This piece is the last safeguard on a robot's turning axis: a finger that swings sideways, so the turret can make a full turn from either side before it is stopped.

Datum is the finger's pivot, a vertical post 35.9 mm across with 40.4 mm between its shoulders. The turret's axis is 462 mm away. A dog on the turret comes round 51 to 81 mm from the pivot; it is 34 mm wide with its pads, and its centre must reach the line between the two axes from both sides. Fixed lugs catch the finger at 30° either way, 36 to 61 mm from the pivot, and are milled to its shape. The base's drum begins 92 mm from the pivot. A crash brings 130 kN. Indoor, dusty. We need 300 a year.

Every millimetre of width costs turning angle, so the finger is narrow: 18 mm at its neck. Swung to 30°, its struck side lies about 19 mm past the centre line. Half the dog is 17 mm, so the dog's centre just gets there.

From 54 mm out the sides flare by 17°. The dog then meets a face only 13° out of square, and touches first at about 54 mm. The lug lies right behind that point, so the 130 kN passes through the neck mainly as pressure and hardly bends it.

The finger ends at 83 mm, past the dog's inner edge and 9 mm short of the drum. It is milled from S355, 40 mm thick, which leaves 0.4 mm of play on the post. The 36 mm bore has 6 mm of metal round it.

The model, in CadQuery:

```python
"""Swing stop."""

import math
import cadquery as cq

LEAD_IN = 1  # chamfer at the mouth of a bore

SWING_T = 40
SWING_HALF = 9
SWING_NECK, SWING_L, SWING_FLARE = 54, 83, 17  # past its neck it widens, so that the dog meets a face only 13 degrees out of square
POST_D = 36
BOSS_R = 24
FLANK_X = 32

# the flanks leave the boss at a tangent
way = math.asin(BOSS_R / math.hypot(FLANK_X, SWING_HALF)) - math.atan2(SWING_HALF, FLANK_X)
tangent_x, tangent_y = BOSS_R * math.sin(way), BOSS_R * math.cos(way)
end_half = SWING_HALF + (SWING_L - SWING_NECK) * math.tan(math.radians(SWING_FLARE))

piece = (
    cq.Workplane("XY")
    .moveTo(tangent_x, -tangent_y)
    .lineTo(FLANK_X, -SWING_HALF)
    .lineTo(SWING_NECK, -SWING_HALF)
    .lineTo(SWING_L, -end_half)
    .lineTo(SWING_L, end_half)
    .lineTo(SWING_NECK, SWING_HALF)
    .lineTo(FLANK_X, SWING_HALF)
    .lineTo(tangent_x, tangent_y)
    .threePointArc((-BOSS_R, 0), (tangent_x, -tangent_y))
    .close()
    .extrude(SWING_T)
)

piece = piece.edges("|Z and >X").fillet(2)
piece = (
    piece.edges("|Z")
    .edges(cq.selectors.BoxSelector((FLANK_X - 1, -SWING_HALF - 1, 0), (FLANK_X + 1, SWING_HALF + 1, SWING_T)))
    .fillet(11)
)

# bore for the post, with its lead-in at the top
result = (
    piece.faces(">Z")
    .workplane(origin=(0, 0, SWING_T))
    .cskHole(POST_D, POST_D + 2 * LEAD_IN, 90)
)
```
